Every gripper on this 8 kg robot arm bolts to this part. Datum: wrist centre, z along the tool axis.
- Tool side, face at z = 80: ISO 9409-1-31.5-4-M5, with a 40 mm spigot, four M5 on 31.5, a 5 H7 dowel hole on the same circle midway between two threads, but a 12 H7 centre bore, 7 deep
- Drive side: the reducer's output, 31 across, face at z = 70.5, with eight M3 threads on a 22 circle and a 10 mm centre bore that is open to the reducer's oil; the fixed reducer housing, sealed against the output, ends at z = 67.5
- Around it: a fixed ring with a 41 bore, up to z = 78
- 23 N m peak about the axis; 8 kg held up to 80 mm ahead and 60 mm aside
- Tools changed often; coolant
- 400 a year

The tool pattern fixes the front and the reducer fixes the back, with 9.5 mm between the two faces. What remains is to fit thirteen holes and two bores into a 40 mm disc.

Tools come and go here, so threads and spigot should neither wear quickly nor rust: 303 stainless, turned and passivated.

At the back a 31 recess, 2.5 deep, centres the disc on the output and leaves it 12 thick overall, 0.5 mm clear of the fixed housing.

Eight M3 hold it, with heads sunk 4 mm so that the tool face stays flat. They need 23 / (0.011 × 0.15 × 8) = 1.7 kN each. They are turned 22.5° from the M5, which keeps 1.5 mm of metal between a head and a thread.

A blind M5 needs room for the tap below its thread, and there is none, so the four are tapped through. They run out over the edge of the reducer's output: a tool screw that reaches in more than 9.5 mm jams there and leaves the gripper loose. Tool screws must therefore reach in 9 mm at most, and the arm's manual must say so.

The dowel hole is blind. A drill point would leave only 0.2 mm of metal at the corner of the recess, so the hole has a flat bottom, 8 deep, which leaves 1.5 mm.

The centre bore leaves a 2.5 mm floor, which closes the output's bore. Sealant between flange and output, also round the eight screws, keeps the oil in and the coolant out.

CAD program (FreeCAD, mm):

```python
"""Tool flange."""

import math
import FreeCAD as App
import Part
from FreeCAD import Vector


def circle(z, d, count, first=0.0):
    """Places evenly spaced on a bolt circle."""
    angles = [math.radians(first + k * 360 / count) for k in range(count)]
    return [Vector(d / 2 * math.cos(a), d / 2 * math.sin(a), z) for a in angles]


HAND = 80
CLEAR = {3: 3.4, 4: 4.5, 5: 5.5, 6: 6.6, 8: 9}  # ISO 273 medium
J6_LENGTH = 27.5
J6_OUT_D = 31
J6_OUT = (22, 8)  # bolt circle, count
J6_X = 43
WRIST_PILOT = 2.5  # the reducer's output goes so deep into the flange
START = J6_X + J6_LENGTH - WRIST_PILOT
LEAD = 0.3


def make_tool_flange():
    body = Part.makeCylinder(20, HAND - START, Vector(0, 0, START))
    tool_bore = Part.makeCylinder(6, 7, Vector(0, 0, HAND - 7))
    tool_pilot = Part.makeCylinder(J6_OUT_D / 2, WRIST_PILOT, Vector(0, 0, START))
    body = body.cut(tool_bore).cut(tool_pilot)

    # lead-ins on the rims and mouths of both end faces
    rims = [e for e in body.Edges
            if min(abs(e.CenterOfMass.z - START), abs(e.CenterOfMass.z - HAND)) < 1e-4]
    body = body.makeChamfer(LEAD, rims)
    # the seams of the turned faces lie in a tapped hole
    body = body.rotated(Vector(0, 0, 0), Vector(0, 0, 1), 45)

    # tapped through, outside the seal, for want of room under a blind 7; tool screws reach in 9 at most, for the reducer's output lies at 9.5
    tools = [Part.makeCylinder(5 / 2, HAND - START, p) for p in circle(START, 31.5, 4, 45)]

    # a drill's point would all but reach the corner of the recess
    for p in circle(HAND, 31.5, 1, 180):
        tools.append(Part.makeCylinder(5 / 2, 7, p - Vector(0, 0, 7)))
        tools.append(Part.makeCylinder(4.8 / 2, 8, p - Vector(0, 0, 8)))

    # counterbored holes for the screws into the reducer's output
    for p in circle(HAND - 4, *J6_OUT, 22.5):
        tools.append(Part.makeCylinder(6 / 2, 4, p))
        tools.append(Part.makeCylinder(CLEAR[3] / 2, 6 + 4, p - Vector(0, 0, 6)))

    for tool in tools:
        body = body.cut(tool)
    return body


result = make_tool_flange()
Part.show(result)
```
